The robot's base is a hollow iron drum, and its cables lie in a loose coil at the bottom. I need the piece that closes the drum from below and carries the coil.

Datum is the turning axis, x forward, in mm. The drum's opening has a radius of 282 and its wall runs out to 304. Behind it a neck, 392 wide inside, runs back to x = −362. Four M6 bosses at (208, ±175) and (−156, ±223) end 4 below the wall's edge and 16 above a wet floor. The rear box lies at the same level: it starts at x = −384, and beyond y = ±163 its lugs reach forward to x = −332. A cable clamp with an M8 thread stands at (−102.5, 177.5), and two M5 screws at (±20, 0) hold a glide sheet. The load is about 3 kg of cable. 300 a year.

This is a flat cover with little load, so I cut it by laser from 2 mm stainless 304. It lies 14 mm above a wet floor, and bare stainless needs no coating that the cables or a fitter could scratch.

The round part has a radius of 290 and laps the drum's wall by 8. The tail is 412 wide and laps the neck by 10 a side. At x = −326 it steps in to 312 wide, which clears the box's lugs by 6 in front and 7 at the side, and it ends at x = −380, 4 short of the box.

The bosses stop 4 below the wall, so a slit of 4 stays open all round. The pan holds the cables in but doesn't seal out water.

Four holes of 6.6 take the M6 screws, one of 9 the clamp's and two of 5.5 the glide sheet's. There are no bends, so after the cut the piece only needs deburring, round the outline and at the holes: a laser leaves edges that can cut a fitter's hands.

The part in build123d (millimetres):

```python
"""Base pan. It closes the base under the harness's loop, which ends in a clamp on it."""

from math import acos, cos, radians, sin, tan
from typing import NamedTuple
from build123d import *

UP = (0, 0, 1)
LEFT = (0, 1, 0)
FRONT = (1, 0, 0)
PITCH = {3: 0.5, 4: 0.7, 5: 0.8, 6: 1, 8: 1.25, 10: 1.5, 12: 1.75, 16: 2}  # ISO 261 coarse
COUNTERSINK = 22.4  # ISO 10642 M10


class Holes(NamedTuple):
    """Like holes: their mouths, the way out of the metal, and a counterbore (diameter, depth).
    kind: drill (through), blind, countersink, tap (blind), tap through, ream (blind), ream through, seat (H7, with a lead-in), bore or lead-in."""
    at: list
    out: tuple
    d: float
    depth: float
    kind: str = "drill"
    sink: tuple = (0, 0)
    fine: float = 0

    @property
    def pitch(self):
        return self.fine or PITCH[self.d]

    @property
    def pilot(self):
        """Diameter and full depth of the drill that goes first."""
        if self.kind.startswith("tap"):
            return round(self.d - self.pitch, 1), self.depth + 3 * self.pitch * (self.kind == "tap")
        if self.kind.startswith("ream"):
            return self.d - 0.2, self.depth + 2 * (self.kind == "ream")
        return self.d, self.depth


def polar(r, angle, centre=(0, 0)):
    return centre[0] + r * cos(radians(angle)), centre[1] + r * sin(radians(angle))


def circle(d, count, start=0, centre=(0, 0)):
    return [polar(d / 2, start + 360 * k / count, centre) for k in range(count)]


def level(points, z):
    return [(x, y, z) for x, y in points]


def both_sides(half):
    """A closed outline from its half above the first axis."""
    return half + [(u, -v, *r) for u, v, *r in reversed(half)]


DRUM_R = 304
PAN_SCREWS, PAN_T = both_sides([polar(DRUM_R - 32, a) for a in (40, 125)]), 2  # the pan under the harness's loop
LINER_SCREWS = circle(40, 2)
PAN_CLAMP_ANGLE = 120
PAN_CLAMP_AT = polar(205, PAN_CLAMP_ANGLE)


def on(at, out=UP, x=None):
    """The place with its origin at at and its z along out."""
    return Location(Plane(at, x_dir=x or (LEFT if out[0] else FRONT), z_dir=out))


def outline(points, plane=Plane.XY):
    """A closed sketch through corners (u, v) or (u, v, radius)."""
    if sum(a[0] * b[1] - a[1] * b[0] for a, b in zip(points, points[1:] + points[:1])) < 0:
        points = points[::-1]
    corners, stops = [Vector(*p[:2]) for p in points], []
    for before, corner, after, (_, _, *radius) in zip(corners[-1:] + corners, corners, corners[1:] + corners[:1], points):
        if radius and radius[0]:
            a, b, r = (before - corner).normalized(), (after - corner).normalized(), radius[0]
            half = acos(a.dot(b)) / 2
            stops.append([corner + a * (r / tan(half)), corner + (a + b).normalized() * (r / sin(half) - r), corner + b * (r / tan(half))])
        else:
            stops.append([corner])
    with BuildSketch(plane) as sketch:
        with BuildLine():
            for here, there in zip(stops, stops[1:] + stops[:1]):
                if len(here) == 3:
                    ThreePointArc(*here)
                Line(here[-1], there[0])
        make_face()
    return sketch.sketch


def revolved(profile):
    """A body of revolution about z from its half section (r, z)."""
    with BuildPart() as part:
        revolve(outline(profile, Plane.XZ), Axis.Z)
    return part.part


def hole_profile(h):
    r, (pilot, deep), (sink, sunk) = h.d / 2, h.pilot, h.sink
    mouth = [(sink / 2, 1), (sink / 2, -sunk), (r, -sunk)] if sink else [(r, 0)]
    if h.kind in ("seat", "lead-in"):
        mouth = [(r + 0.8, 0), (r, -0.8)]
    if h.kind == "countersink":
        mouth = [(COUNTERSINK / 2, 0), (r, r - COUNTERSINK / 2)]
    end = [(pilot / 2, -h.depth), (pilot / 2, -deep), (0, -deep - pilot / 2 / tan(radians(70)))] if h.kind in ("tap", "ream") else [(0, -h.depth)]
    if h.kind == "blind":
        end = [(0, -h.depth - r / tan(radians(70)))]
    return [(0, mouth[0][1]), *mouth, (r, -h.depth), *end]


def drill(*sets):
    """Cuts holes into the piece that is being built."""
    for holes in sets:
        tool = revolved(hole_profile(holes))
        with Locations(*[on(at, holes.out) for at in holes.at]):
            add(tool, mode=Mode.SUBTRACT)


PAN_R, PAN_TAIL = DRUM_R - 14, both_sides([(-100, 206), (-326, 206, 8), (-326, 156, 8), (-380, 156, 8)])

with BuildPart() as part:
    with BuildSketch():
        Circle(PAN_R)
        add(outline(PAN_TAIL))
    extrude(amount=PAN_T)
    drill(Holes(level(PAN_SCREWS, PAN_T), UP, 6.6, PAN_T), Holes(level([PAN_CLAMP_AT], PAN_T), UP, 9, PAN_T), Holes(level(LINER_SCREWS, PAN_T), UP, 5.5, PAN_T))

result = part.part
```
